Two tail flaps of a small flapping robot hinge at the same height and must pass through each other. This is the one that steers in pitch. Heights are from the floor, widths from the fuselage axis.

- Hinged on tape at height 40 to a stabiliser 162 mm wide, swinging 30 degrees each way.
- The rudder, 1 mm thick, stands at right angles on the axis and swings 30 degrees each way about the same height. In the middle it reaches 26 mm below the hinge, and lower down it is cut away for this flap. A 0.8 mm carbon rod is glued across one of its faces, centred at height 26.1, and swings with it.
- The craft stands on the lower edge, where a 0.5 mm carbon rod is glued on. Similar rods close both tips. Two more brace the foam against the horn's torque: on the face away from the horn's arm, each runs from 18 mm off the axis at height 25 outward and down at 45 degrees, for 33 mm.
- A control horn, 1.2 mm thick, passes through at 14.1 mm from the axis, from height 26.5 to 37.5. A stalled servo puts up to 15 mN m through it.
- Lowest possible mass; 20 a year.

The flap has to let the rudder through yet stay in one piece, so it has a window with a bridge below it. A notch open to the bottom would leave two halves to be tied together.

The window's lower edge is an arc of 28.5 mm about the hinge, 2.5 mm outside the rudder's 26 mm. Its sides spread to 38 degrees from the middle, against the rudder's 30, and start 2 mm off the axis at the top. At full swing the middle of the rudder's rod is 7.7 mm off the axis at height 28.7, where the window's side is 9.7 mm off; square to the sloping side, that leaves the rod over 1 mm of air. The bridge is still 11 mm deep at its narrowest.

It is laser-cut from 1 mm foam, which is light and needs no tool. The sheet is 161 mm wide and runs from height 0.5 to 39.6. That leaves room for the 0.5 mm rods round it and half the hinge gap above.

The horn's slot is 1.4 x 11.2 mm, with 0.2 mm for glue, and leaves about 1.7 mm of foam beside the window.

CAD program (FreeCAD, mm):

```python
"""Elevator, lying flat: x is measured from the fuselage axis, y is the height above the floor, and z = 0 is the middle of the foam."""

import math
import FreeCAD as App
import Part
from FreeCAD import Vector

TAIL_SPAN = 162
FLAP_CHORD = 40
SLIP = 0.2  # play of a bonded seat that is printed or laser-cut
RIB_D = 0.5
FOAM = 1
HINGE_GAP = 0.8
WINDOW_R, WINDOW_ANGLE, WINDOW_MOUTH = 28.5, 38, 2
HORN_OFFSET, HORN_THICK, HORN_TAB, HORN_TOP = 14.1, 1.2, 11, 37.5


def polar(origin, radius, angle):
    return origin + Vector(radius * math.cos(math.radians(angle)), radius * math.sin(math.radians(angle)), 0)


def left(point):
    return Vector(-point.x, point.y, point.z)


FLAP_TOP = FLAP_CHORD - HINGE_GAP / 2


def elevator_outline():
    """The rudder's tongue swings through the window."""
    hinge = Vector(0, FLAP_CHORD, 0)
    corner = polar(hinge, WINDOW_R, WINDOW_ANGLE - 90)
    surface = Part.makePlane(TAIL_SPAN - 2 * RIB_D, FLAP_TOP - RIB_D, Vector(-TAIL_SPAN / 2 + RIB_D, RIB_D, 0))
    sides = Part.makePolygon([corner, Vector(WINDOW_MOUTH, FLAP_TOP, 0), Vector(-WINDOW_MOUTH, FLAP_TOP, 0), left(corner)])
    arc = Part.Arc(left(corner), polar(hinge, WINDOW_R, -90), corner).toShape()
    window = Part.Face(Part.Wire(sides.Edges + [arc]))
    horn = Part.makePlane(
        HORN_THICK + SLIP,
        HORN_TAB + SLIP,
        Vector(HORN_OFFSET - (HORN_THICK + SLIP) / 2, HORN_TOP - HORN_TAB - SLIP / 2, 0),
    )
    return surface.cut(window).cut(horn).Faces[0]


outline = elevator_outline()
thickness = FOAM

result = outline.translated(Vector(0, 0, -thickness / 2)).extrude(Vector(0, 0, thickness))
Part.show(result)
```
